A tote hangs beside a bench on three level arms. The middle and rear arms are fixed to the bench; the front one stands out ahead of it. This member ties the front arm's inner end back to the bench. Distances run forward from the bench's front face.

- Front arm: 40 mm square, centred at 250 mm. Its end butts against this member's outer side and has an M8 thread, 23 mm deep, on its axis.
- Middle arm: its front face is at 5 mm. A bought angle bracket for slot 8 joins it to this member's outer side, with an M6 slot nut at 25 mm.
- Both arms and this member share one centre height.
- Load: 27 N down on the front arm, 174 mm out from this member's outer side; this is the arm's share of a 15 kg tote.
- Operators brush past it.
- Ten are needed yearly.

The angle bracket needs a slot 8, and the front arm a flat side 40 mm high to butt against. A length of 40 mm aluminium profile offers both without any milling of slots.

It is 270 mm long. Its rear end meets the bench's front face, and its front end finishes flush with the arm, whose centre is 20 mm back. The only machining is one M8 counterbored hole there, from the inner side. It is 14 mm deep, so the head passes the slot, 12.2 mm deep, and seats on the solid core. The remaining 26 mm lets an M8 x 45 screw reach 19 mm into the arm.

At the angle bracket the load gives 27 x 225 = 6 N·m of bending and 27 x 194 = 5 N·m of twist; whether its one M6 screw holds both is to be tested. The slot nut can slide, which lets the fitter square the arm before tightening. It is sawn, tumbled against sharp edges and anodised.

The model, in CadQuery:

```python
"""Bracket side. x runs back from its front end to the bench, y points to its inner side, and z points up."""

import cadquery as cq

G18, G14 = 9.73, 13.16
CORE = {3: 2.5, 4: 3.3, 5: 4.2, 6: 5, 8: 6.8, G18: 8.8, 10: 8.8, G14: 11.8}
CLEAR = {3: 3.4, 4: 4.5, 5: 5.5, 6: 6.6, 8: 9}
COUNTERBORE = {4: 8, 5: 9.5, 6: 11, 8: 14}
BENCH_D = 700
PROFILE = 40
PROFILE_LIP = 4.5
PROFILE_DEEP = 12.2
SLOT_W = 8.2
PROFILE_SINK = 14
BRACKET_FRONT = -620
BRACKET_SIDE_L = -BENCH_D / 2 - BRACKET_FRONT


def slot_profile(size, lip, deep, pocket, length):
    """Length of a square profile with four slots 8 and a core for M8."""
    face = size / 2
    floor = face - deep
    half = [(face, SLOT_W / 2), (face - lip, SLOT_W / 2), (face - lip, pocket), (pocket + 1.6, pocket), (floor, floor - 1.6)]
    slot = cq.Workplane("YZ").polyline(half + [(u, -v) for u, v in half[::-1]]).close().extrude(length)
    profile = (
        cq.Workplane("YZ")
        .rect(size, size)
        .extrude(length)
        .edges("|X")
        .fillet(size / 10)
        .moveTo(0, 0)
        .circle(CORE[8] / 2)
        .rarray(size - 9.6, size - 9.6, 2, 2)
        .circle(2.1)
        .cutThruAll()
    )
    for angle in (0, 90, 180, 270):
        profile = profile.cut(slot.rotate((0, 0, 0), (1, 0, 0), angle))
    return profile


side = (
    slot_profile(PROFILE, PROFILE_LIP, PROFILE_DEEP, 10, BRACKET_SIDE_L)
    .copyWorkplane(cq.Workplane("ZX", origin=(0, PROFILE / 2, 0)))
    .pushPoints([(0, PROFILE / 2)])
    .cboreHole(CLEAR[8], COUNTERBORE[8], PROFILE_SINK)
)

result = side
```
